- Couples a winding shaft to its driven spindle in a film slitter, in line, and lets the shaft be taken off. 60 a year.
- Datum: the spindle's nose, a face 145 across. It has a pilot 75.35 across and 8 long, and four M12 threads, 20 deep, on a circle of 120.
- Shaft: its end, also 75.35 across, starts 9 from the nose. Three radial M8 threads lie 50 from the nose.
- A roller 120 across, which presses on the winding film, starts 70 from the nose and comes close to the shaft. Nothing thicker than the shaft's end may reach that far.
- Torque: 55 N m, 140 at peaks.
- Weight: 255 kg of film and 72 kg of shaft, on 2355 mm between the nose and the far bearing. If the joint is rigid, it bends with up to 3210 × 2.355 / 8 = 945 N m, reversing each turn.

Pilot and shaft end have the same diameter, so one straight bore of 75.4 fits over both and brings them in line. The part is turned from C45 tube, drilled on the mill and blackened.

The flange is 145 across and 20 thick, with four M12 screws sunk from the shaft's side. Their counterbores, 20 wide on the 120 circle, reach inward to a radius of 50. The hub is therefore 98 across and leaves them 1 mm. It is 68 long and ends 2 short of the pressing roller, which gives the shaft as much hold as the room allows: 59 mm.

Three M8 screws go through the hub into the shaft, with their heads sunk 8 deep. At the peak each carries 140 / (0.0377 × 3) = 1.2 kN.

The bending pulls hardest on an M12 screw when that stands alone at the top, with its opposite at the bottom: 945 / 0.12 = 7.9 kN, or 93 N/mm². A tightened screw holds far more, so the joint stays shut as it turns.

CAD program (CadQuery, mm):

```python
"""Rewind flange. z runs from the spindle's nose along the shaft."""

import math
import cadquery as cq

CLEAR = {4: 4.5, 5: 5.5, 6: 6.6, 8: 9, 10: 11, 12: 13.5, 16: 17.5, 20: 22}  # ISO 273
HEAD = {4: 7, 5: 8.5, 6: 10, 8: 13, 10: 16, 12: 18, 16: 24}  # ISO 4762
SLIP_RING_D = 75.4
REWIND_FLANGE_D = 145
REWIND_FLANGE_T = 20
REWIND_HUB_L = 68
REWIND_FLANGE_SCREWS = 120
REWIND_CROSS_SCREWS = 50
HUB_D = 98
EDGE = 1  # lead-in on every free corner


def polar(r, angle):
    return r * math.cos(math.radians(angle)), r * math.sin(math.radians(angle))


def circle_of(d, count, start=0):
    return [polar(d / 2, start + 360 * k / count) for k in range(count)]


REWIND_FLANGE_HOLES = circle_of(REWIND_FLANGE_SCREWS, 4, 45)

bore_r, hub_r, flange_r = SLIP_RING_D / 2, HUB_D / 2, REWIND_FLANGE_D / 2

# (r, z) points, to revolve about z
flange = (
    cq.Workplane("XZ")
    .polyline([
        (bore_r + EDGE, 0),
        (flange_r - EDGE, 0),
        (flange_r, EDGE),
        (flange_r, REWIND_FLANGE_T - EDGE),
        (flange_r - EDGE, REWIND_FLANGE_T),
        (hub_r, REWIND_FLANGE_T),
        (hub_r, REWIND_HUB_L - EDGE),
        (hub_r - EDGE, REWIND_HUB_L),
        (bore_r + EDGE, REWIND_HUB_L),
        (bore_r, REWIND_HUB_L - EDGE),
        (bore_r, EDGE),
    ])
    .close()
    .revolve(360, (0, 0, 0), (0, 1, 0))
)

# Holes for cap screws whose heads lie 1 under the face
flange = (
    flange.copyWorkplane(cq.Workplane("XY", origin=(0, 0, REWIND_FLANGE_T)))
    .pushPoints(REWIND_FLANGE_HOLES)
    .cboreHole(CLEAR[12], HEAD[12] + 2, 12 + 1)
)

# Radial holes through the hub
for x, y in circle_of(HUB_D, 3):
    plane = cq.Plane(origin=(x, y, REWIND_CROSS_SCREWS), xDir=(0, 0, 1), normal=(x, y, 0))
    flange = flange.copyWorkplane(cq.Workplane(plane)).cboreHole(CLEAR[8], HEAD[8] + 2, 8, depth=14)

result = flange
```
